A lever balances the weight of a measuring arm. It swings through 120 degrees on two of these pivots, one on each side. Distances run outward from the face of the tower that carries the pivot.
- Tower: cast aluminium, M8 thread right through its 12 mm wall.
- Lever: 7 mm thick, with a pressed-in acetal bush of 12.06 mm bore; bush and flange together fill 0 to 8.
- The lever must turn freely but not wander sideways.
- Worst load across the pivot: 550 N while swinging, 1,250 N standing with the balance spring locked.
- It is in plain view and must not invite undoing by hand.
- Indoor workshop air. Yearly need: 1,200.

The bush sets the journal: 11.98 mm in 12.06 leaves 0.08 mm to turn in. Its length is 8.3 mm against 8 of bush, so the bolt can be tightened hard on the tower while the lever keeps 0.3 mm of end play. Pressure on the acetal is 550 / (12 x 8) = 5.7 MPa while swinging and 13 MPa at rest.

The weak section is the 6.2 mm undercut behind the M8 thread. If the shoulder carried nothing, 1,250 N acting 6 mm from the thread would bend it with 7,500 / 23.4 = 321 MPa. That is over the 305 MPa at which normalised C45 bar of this size yields, so the bolt must be tight enough for the shoulder to take its part. At the tower's face the load bends with 1,250 x 4 = 5,000 N mm. The shoulder bears there on a ring of 8 to 11.4 mm diameter, whose section modulus over area is 2.1 mm, so it stays closed all round if the bolt pulls with 5,000 / 2.1 = 2,400 N. Tightened to 6 N m, it pulls with about 3,000 N even at a friction of 0.2. Thread locker must keep it from working loose as the lever swings to and fro.

The 32 mm head keeps the lever on. It has no hexagon, only two 3 mm holes for a pin spanner. The bolt is turned from bar and blackened, which is enough indoors.

The part in OpenSCAD (millimetres):

```openscad
/* Pivot bolt. */

$fn = 96;

EDGE = 0.3;
eps = 0.01;

// The half section of the bolt, (radius, z); square outside corners are broken.
module half_section() {
    polygon([
        [0, -11],
        [8 / 2 - 0.8, -11], [8 / 2, -11 + 0.8],
        [8 / 2, -2],
        [6.2 / 2, -2],
        [6.2 / 2, 0],
        [11.98 / 2 - EDGE, 0], [11.98 / 2, EDGE],
        [11.98 / 2, 8.3],
        [32 / 2 - EDGE, 8.3], [32 / 2, 8.3 + EDGE],
        [32 / 2, 13.5 - 1.5], [32 / 2 - 1.5, 13.5],
        [0, 13.5]
    ]);
}

module bolt_circle(count, d, z) {
    for (k = [0 : count - 1])
        rotate([0, 0, 360 * k / count])
            translate([d / 2, 0, z])
                children();
}

// A blind hole going down from z = 0.
module drill(d, depth) {
    translate([0, 0, -depth])
        cylinder(d = d, h = depth + eps);
}

difference() {
    rotate_extrude() half_section();
    bolt_circle(2, 20, 13.5) drill(3, 3);
}
```
